This is the finger-side handle of small pruning shears, 100,000 a year. Take the pivot as origin, the shear plane as z = 0 and the grip along +x, on the +y side. It holds a steel tang 8 mm wide and 2.8 mm thick that lies on z = 0 at 14.5° to x, with M4 screws at (19.7, 8.3) and 11 mm further on, and its round end 17 mm past the first; the screws' locknuts are 7 mm across flats. A 9.5 mm coil spring with an 8 mm bore presses with 14 N along y at x = 42, seated at y = 7. A latch turns on a 3 mm rivet at (99.3, 8.2); its fork is 3.9 mm wide and also holds a spring washer that needs 0.7 mm. From latched it swings 75° out and 3° in, and must stop against this handle both ways. The other handle mirrors this one and must stop against it 1.3° past shut, under 300 N at x = 75. Wet gloved fingers must not slide along it. It may reach 65 mm from the x axis.

Spring seat, stop, nut pockets, latch eye and finger rest all belong on one light piece, so I die cast it in A380 aluminium, then tumble and powder coat it. The parting lies on z = 0, and the spring post and horn lie in it, so neither needs a slide.

The horn reaches about 57 mm from the axis and separates the forefinger from the other three, which holds the hand in place. The recess is 8.15 mm wide with 3° draft, and the coat takes up the play. Hexagon pockets of 7.3 mm stop the nuts turning. The 6 mm stop lug sits at x = 25, where an empty squeeze gives 300 × 75/25 = 900 N.

The post's peg has a root of 8.2 mm, so the end coil grips it. At the tail the bar steps down to a 3 mm tongue with a 0.2 mm rubbing pad, which leaves 0.7 mm of the fork for the washer. The tongue and its hole must be masked from the powder: 0.075 mm of coat on each face would leave the washer only 0.55 mm. The slanted step also stops the open latch.

The model, in FreeCAD:

```python
"""Horn handle."""

from math import cos, radians, tan
import FreeCAD as App
import Part
from FreeCAD import Placement, Rotation, Vector

X, Y, Z = Vector(1, 0, 0), Vector(0, 1, 0), Vector(0, 0, 1)
ORIGIN = Vector(0, 0, 0)

TANG = Placement(Vector(19.7, 8.3, 0), Rotation(Z, 14.5))  # first screw, and the tang's slant
TANG_W, TANG_END, SCREW_PITCH = 8, 13, 11
CORED_HOLE = 4.5
HANDLE_HALF, HANDLE_TAPER = 5.4, (0.004, 0.033)  # half the thickness at the pivot, and its fall along x and y
DRAFT, RIM_DRAFT = 3, 1.5
RECESS_PLAY, RECESS_END_PLAY = 0.15, 0.3  # the coat fills the play across, so the tang seats snugly between the drafted walls
FULLNESS = 1.1  # of the rounded edges: 0.71 is an ellipse, more is squarer
BOSS_R, POCKET_AF, POCKET_TURNS = 5, 7.3, (-20, -40)  # pockets for ISO 10511 M4 nuts
BOSS_TOP, POCKET_FLOOR = 5.7, 1.2  # the screw passes right through the nut's nylon ring
LUG_X, LUG_L, LUG_T = 25, 6, 4.5
POST_D, POST_L = 7.6, 7
COLLAR_D, COLLAR_L, FLARE_L = 9.2, 0.6, 1.6  # the post flares to a collar that seats the straight spring
PEG_GRIP, PEG_ROOT_L, PEG_TIP_D, PEG_L = 0.2, 1, 6, 5  # the end coil is sprung over the peg's root
TONGUE_T = 3
PAD_D, PAD_H = 6.5, 0.2  # a ring round the rivet on the tongue's -z face, on which the fork rubs
SHOULDER_GAP, SHOULDER_SLANT = 5.5, 20  # the step from the round grip down to the tongue, which stops the open latch
NOSE_AND_INSIDE = [(18.6, 14.8, 2.8), (14.3, 15.9, 2.2), (11.9, 13.6, 1.7), (12.8, 9.5, 1.5), (13.7, 5, 1.5), (14.4, 1.9, 1.5),
                   (16.5, 0.2, 1.8), (22, 0.8, 2.5), (28.1, 2.7, 3.2), (37.5, 7.1, 3.7), (45.9, 10.9, 3.8), (57, 15.3, 3.8),
                   (68, 18.7, 3.7), (78, 20.1, 3.6), (85.1, 19, 3.6)]
GRIP_BACK = [(93.7, 24.1, 3.6), (86.1, 27.2, 3.6), (79, 28.1, 3.6), (68, 27, 3.7), (57, 24.7, 3.8)]
EYE_TAIL = [(90.7, 16.3, 3.6), (94.8, 12.5, 3.2), (95.1, 7.9, 2.4), (96.4, 5, 1.8), (99.3, 3.6, 1.2), (101, 0.8, 0.5), (102.3, 0.9, 0.5),
            (104, 4.8, 1.5), (105.7, 9.1, 2.4), (103.3, 13.4, 3.3), (99.7, 18.8, 3.6)]  # its nose stops the latch inward
HORN = [(48, 22.3, 3.8), (41.9, 21.3, 3.8), (36.2, 24.2, 3.7), (32.2, 29.4, 3.5), (31.4, 36, 3.3), (32.6, 43.1, 2.9),
        (34.9, 49.3, 2.3), (37.3, 53.9, 1.9), (37.1, 56.6, 1.8), (34.7, 57.9, 1.8), (32.3, 56.2, 1.9), (28.3, 50.7, 2.3),
        (25, 42.6, 2.9), (23.6, 34, 3.3), (25.1, 28.2, 3.5), (27.4, 22.5, 3.5), (26.4, 18.2, 3.3), (23, 15.9, 3)]
RIVET_AT = (99.3, -8.2)
RIVET_HOLE = 3.2
SPRING_X = 42
SPRING_L = 14
WIRE_D = 0.75
SPRING_D = 9.5
SPRING_BORE = SPRING_D - 2 * WIRE_D
SQUEEZE = 1.3  # the bare lugs meet: room for the 0.5° squeeze that frees the latch, their coat and the castings' scatter
SCREWS = [TANG * Placement(Vector(k * SCREW_PITCH, 0, 0), Rotation()) for k in range(2)]
POCKETS = [screw * Placement(Vector(0, 0, -POCKET_FLOOR), Rotation(Z, turn)) * Placement(ORIGIN, Rotation(X, 180))
           for screw, turn in zip(SCREWS, POCKET_TURNS)]


def placed(shape, place):
    """A copy of the shape, moved by this placement."""
    moved = shape.copy()
    moved.Placement = place * moved.Placement
    return moved


def closed_spline(poles):
    """The closed cubic spline with these control points."""
    first, second, third = poles[:3]
    start = (first + second * 4 + third) / 6
    clamped = [start, (second * 2 + third) / 3] + poles[2:] + [first, (first + second * 2) / 3, start]
    spans = len(poles)
    curve = Part.BSplineCurve()
    curve.buildFromPolesMultsKnots(clamped, [4] + [1] * (spans - 1) + [4], list(range(spans + 1)), False, 3)
    return Part.Wire([curve.toShape()])


def rounded_body(outline, half, taper=(0, 0)):
    """A body that is widest along its outline, on the parting at z = 0, and rounds over to a flat crest on each side."""
    rim = [Vector(x, y, 0) for x, y, _ in outline]
    inward = [Vector(before.y - after.y, after.x - before.x, 0).normalize()
              for before, after in zip(rim[-1:] + rim, rim[1:] + rim[:1])]
    shoulder = [p + way * (half * tan(radians(RIM_DRAFT))) for p, way in zip(rim, inward)]
    crest = [p + way * row[2] for p, way, row in zip(rim, inward, outline)]
    steps = 12  # sections from the rim to the crest
    faces = []
    for side in 1, -1:
        raised = [[Vector(p.x, p.y, side * (half - taper[0] * p.x - taper[1] * p.y)) for p in row] for row in (shoulder, crest)]
        sections = []
        for k in range(steps + 1):
            v = k / steps
            a, b, c = (1 - v) ** 2, 2 * FULLNESS * v * (1 - v), v ** 2  # a conic from rim to crest
            sections.append(closed_spline([(p * a + q * b + r * c) / (a + b + c) for p, q, r in zip(rim, *raised)]))
        shell_half = Part.makeLoft(sections, True, False, False, 8)
        faces += [face for face in shell_half.Faces if abs(face.CenterOfMass.z) > 0.1]  # all but the parting
    skin = Part.Compound(faces)
    skin.sewShape()
    return Part.Solid(skin.Shells[0])


def drafted_slab(length, width, height):
    """A slab along x, centred on z = 0 upwards, whose two long walls lean out by the draft."""
    foot = width / 2
    top = foot + height * tan(radians(DRAFT))
    x = -length / 2
    profile = Part.makePolygon([Vector(x, -foot, 0), Vector(x, foot, 0), Vector(x, top, height), Vector(x, -top, height),
                                Vector(x, -foot, 0)])
    return Part.Face(profile).extrude(Vector(length, 0, 0))


def drafted_corner(x, radius, height, angle):
    """A sector of a cone that stands at x, faces +x and leans out by the draft."""
    at = Vector(x, 0, 0)
    cone = Part.makeCone(radius, radius + height * tan(radians(DRAFT)), height, at, Z, angle)
    return cone.rotated(at, Z, -angle / 2)


def handle(outline):
    """What both castings share: the grip, stop lug, spring post, nut pockets and tang recess."""
    casting = rounded_body(outline, HANDLE_HALF, HANDLE_TAPER)

    lug = Part.makeBox(LUG_L, LUG_L, LUG_T, Vector(LUG_X - LUG_L / 2, 0, -LUG_T / 2))
    lug = lug.makeFillet(1, lug.Edges).rotated(ORIGIN, Z, SQUEEZE / 2)
    casting = casting.fuse(lug)

    root = (SPRING_BORE + PEG_GRIP) / 2
    profile = [(0, -PEG_L), (PEG_TIP_D / 2, -PEG_L), (root, -PEG_ROOT_L), (root, 0), (COLLAR_D / 2, 0), (COLLAR_D / 2, COLLAR_L),
               (POST_D / 2, FLARE_L), (POST_D / 2, POST_L), (0, POST_L), (0, -PEG_L)]
    profile = Part.makePolygon([Vector(SPRING_X - r, SPRING_L / 2 + y, 0) for r, y in profile])
    post = Part.Face(profile).revolve(Vector(SPRING_X, 0, 0), Y, 360)
    tip = min(post.Faces, key=lambda face: face.CenterOfMass.y)
    post = post.makeFillet(1, tip.Edges)
    casting = casting.fuse(post)

    boss = Part.makeCone(BOSS_R + 0.2, BOSS_R, BOSS_TOP - POCKET_FLOOR)
    top = max(boss.Faces, key=lambda face: face.CenterOfMass.z)
    boss = boss.makeFillet(0.5, top.Edges)
    for place in POCKETS:
        casting = casting.fuse(placed(boss, place))

    corner_r = 0.5
    side = (POCKET_AF / 2 - corner_r) / cos(radians(30))  # the flat of the hexagon between its round corners
    slab = drafted_slab(side, POCKET_AF, BOSS_TOP)
    corner = drafted_corner(side, corner_r, BOSS_TOP, 60)
    pieces = [slab.rotated(ORIGIN, Z, 60 * k) for k in range(3)] + [corner.rotated(ORIGIN, Z, 60 * k) for k in range(6)]
    pocket = pieces[0].multiFuse(pieces[1:]).removeSplitter()
    for place in POCKETS:
        casting = casting.cut(placed(pocket, place))

    width = TANG_W + RECESS_PLAY
    end = TANG_END + RECESS_END_PLAY
    recess = drafted_slab(2 * end, width, BOSS_TOP)  # runs out past the nose
    recess = recess.fuse(drafted_corner(end, width / 2, BOSS_TOP, 180)).removeSplitter()
    casting = casting.cut(placed(recess, TANG))

    hole = Part.makeCylinder(CORED_HOLE / 2, 4 * BOSS_TOP, Vector(0, 0, -2 * BOSS_TOP))
    for screw in SCREWS:
        casting = casting.cut(placed(hole, screw))
    return casting


eye = Placement(Vector(RIVET_AT[0], -RIVET_AT[1], 0), Rotation(Z, SHOULDER_SLANT))
horn = handle(NOSE_AND_INSIDE + EYE_TAIL + GRIP_BACK + HORN)

step = drafted_slab(20, 15, HANDLE_HALF).translated(Vector(0, SHOULDER_GAP - 15 / 2, 0))
for face in (Placement(Vector(0, 0, TONGUE_T / 2), Rotation()),
             Placement(Vector(0, 0, -TONGUE_T / 2), Rotation(Y, 180))):  # both faces of the tongue
    horn = horn.cut(placed(step, eye * face))

pad = Part.makeCylinder(PAD_D / 2, TONGUE_T / 2 + PAD_H, ORIGIN, Vector(0, 0, -1))
rivet_hole = Part.makeCylinder(RIVET_HOLE / 2, 4 * HANDLE_HALF, Vector(0, 0, -2 * HANDLE_HALF))
horn = horn.fuse(placed(pad, eye)).cut(placed(rivet_hole, eye))

result = horn
Part.show(result)
```
